Needed: a frame that surrounds the LEDs behind an LCD, reflects their light forward and carries a diffuser film. 2,000 a year, room air up to 50 °C, no load beyond handling.

All sizes in mm from the middle of the display board's front face, z forward.

- The LED board lies on that face. It is 23 wide and 1.2 thick, and runs from x -38.5 to 43.5, so it passes out at one end.
- The film is 74.3 x 29.7 x 0.5 with 1 mm corner radii. Its upper face may not pass z 6.5.
- The LCD glass starts at z 6.7.
- Rubber connector strips stand along both sides, their inner faces at y ±16.9.
- Lengthwise, stay within x ±40.
- The display board is 1.2 thick, with 1.7 holes at (-33.5,-15.2) and (33.5,15.2) for holding the frame. There is 5 mm free behind it.

White PC reflects well, stands 50 °C easily and can be heat-staked, so the frame is one moulding with its own fasteners. Two 1.4 mm pegs pass through the board. Their ends are melted into heads 2.6 mm across and 0.6 mm high, which cover the 1.7 mm holes by 0.45 mm all round.

The frame is 77 x 32.4 mm at its foot, which leaves 0.7 mm to each rubber strip, and 6.4 mm high, 0.3 mm short of the glass. The walls are 2 mm at the foot, with 1° of draft inside and out.

At the top, a rebate 0.5 mm deep takes the film flush. It gives the film 0.15 mm all round and leaves a ledge about 0.7 mm wide to glue it on.

Notches 23.4 mm wide and 1.35 mm high in both end walls let the LED board through with a little play. They open at the foot, as the pegs start there, so two mould halves parted at the foot release everything without a slide.

The part in build123d (millimetres):

```python
"""Display backlight. The white frame; its pegs are plain as moulded, and get their heads behind the board."""

from build123d import *

LCD_L = 87
LCD_T = 1.2
LIGHT_L, LIGHT_W, LIGHT_H = 77, 32.4, 6.4
LIGHT_WALL, LIGHT_RIM, LIGHT_DRAFT, LIGHT_R = 2, 1.2, 1, 1
DIFFUSER_T = 0.5
PEG_D = 1.4
PEG_SPAN = (67, LIGHT_W - LIGHT_WALL)
PEG_HEAD = (2.6, 0.6)
TONGUE_W, TONGUE_H = 23, 1.2  # the LED board, whose end is the terminal tongue
TONGUE_PLAY = (0.4, 0.15)  # in the frame's two notches
DOWN = (Align.CENTER, Align.CENTER, Align.MAX)


def grid(at, dx, dy, nx, ny):
    """Points about a middle, column by column from the upper left."""
    return [(at[0] + (i - (nx - 1) / 2) * dx, at[1] - (j - (ny - 1) / 2) * dy) for i in range(nx) for j in range(ny)]


PEGS = grid((0, 0), *PEG_SPAN, 2, 2)[1:3]  # at opposite corners
staked = True

head_d, head_h = PEG_HEAD
with BuildPart() as frame:
    with BuildSketch():
        RectangleRounded(LIGHT_L, LIGHT_W, LIGHT_R)
    extrude(amount=LIGHT_H, taper=LIGHT_DRAFT)
    for z, wall in ((0, LIGHT_WALL), (LIGHT_H - DIFFUSER_T, LIGHT_RIM)):  # the light's room and the diffuser's rebate
        with BuildSketch(Plane.XY.offset(z)):
            RectangleRounded(LIGHT_L - 2 * wall, LIGHT_W - 2 * wall, LIGHT_R)
        extrude(amount=LIGHT_H, taper=-LIGHT_DRAFT, mode=Mode.SUBTRACT)
    with BuildSketch():
        Rectangle(LCD_L, TONGUE_W + TONGUE_PLAY[0])
    extrude(amount=TONGUE_H + TONGUE_PLAY[1], taper=LIGHT_DRAFT, mode=Mode.SUBTRACT)
    with Locations(*PEGS):
        Cylinder(PEG_D / 2, LCD_T + (0 if staked else head_h * (head_d / PEG_D) ** 2), align=DOWN)
        if staked:
            with Locations((0, 0, -LCD_T)):
                Cylinder(head_d / 2, head_h, align=DOWN)

result = frame.part
```
